- Upper bearing, and also the brake, of the vertical swing joint that carries a surgical camera.
- Datum: rim of the hollow post, measured downward.
- Post: 32 mm bore. Spindle's journal: 25.95 mm.
- A hand lever with an M6 screw and brass tip comes through the post's wall from one side, 24 mm down. An M5 screw enters from the opposite side at the same height, and its tip ends 14 mm from the axis.
- Room between turning parts: from 8 to 36 mm down.
- The lever must hold the joint with 10 N·m. When it is released, the joint turns freely.
- The camera hangs forward and swings 90° each way, never to the rear. With 100 N on it, the journal presses on the bush with about 1.2 kN.
- Greased at assembly. 100 a year.

Bearing and brake can be one part if the bush is able to close on the journal. Phosphor bronze suits both: it runs greased on steel and springs open again. The bush is turned with bore and outside in one chucking, so they are concentric.

The bore is 26 mm and the outside 31.95 mm, a sliding fit in the post. It is 22 mm long, centred on the lever, and keeps clear of the turning parts above and below. The bearing pressure is 1,200 / (26 × 22) = 2.1 MPa.

A 3 mm slit through one wall lets it close. The slit faces the rear, where the camera's weight never presses.

For 10 N·m at a friction of 0.15 the lever must push with 10 / (2 × 0.15 × 0.013) = 2.6 kN. Its tip gets a flat spot face, 8 mm across. Opposite, a 5.1 mm hole takes the M5 screw, which keeps the bush from turning or sliding.

The model, in build123d:

```python
"""Swing bush."""

import math
from functools import cache
from build123d import *

SWING_BEARING = (20, 32, 7)
SWING_BUSH, BUSH_SLIT, LEVER_SEAT = (26, 22), 3, (8, 0.5)  # bore and length; the spot face under the lever's tip
PLAY = 0.05
UP = (0, 0, 1)
UNDER = (Align.CENTER, Align.CENTER, Align.MAX)


def sin(degrees):
    return math.sin(math.radians(degrees))


def cos(degrees):
    return math.cos(math.radians(degrees))


def facing(point, way, across=None):
    """A place whose z points the given way: out of a hole, or from a screw's shank to its head."""
    return Plane(origin=point, z_dir=way, x_dir=across).location


def drill(diameter, depth):
    """A plain hole at each current location."""
    Cylinder(diameter / 2, depth, align=UNDER, mode=Mode.SUBTRACT)


def block(x, y, z, mode=Mode.ADD):
    """A box between limits."""
    with Locations((min(x), min(y), min(z))):
        Box(abs(x[1] - x[0]), abs(y[1] - y[0]), abs(z[1] - z[0]), align=(Align.MIN,) * 3, mode=mode)


def radial(radius, turn, z):
    """A place on a cylinder's wall, facing out."""
    return facing((radius * cos(turn), radius * sin(turn), z), (cos(turn), sin(turn), 0), UP)


@cache
def make_swing_bush():
    """About its middle, and greased. The lever bears on -y, a screw in the post keys it on +y, and the slit lies behind, away from the head's weight.."""
    (bore, long), r = SWING_BUSH, (SWING_BEARING[1] - PLAY) / 2
    with BuildPart() as bush:
        Cylinder(r, long)
        Cylinder(bore / 2, long, mode=Mode.SUBTRACT)
        block((0, r), (-BUSH_SLIT / 2, BUSH_SLIT / 2), (-long, long), Mode.SUBTRACT)
        with Locations(radial(SWING_BEARING[1] / 2, -90, 0)):
            drill(*LEVER_SEAT)
        with Locations(radial(r, 90, 0)):
            drill(5.1, 5)
    return bush.part


result = make_swing_bush()
```
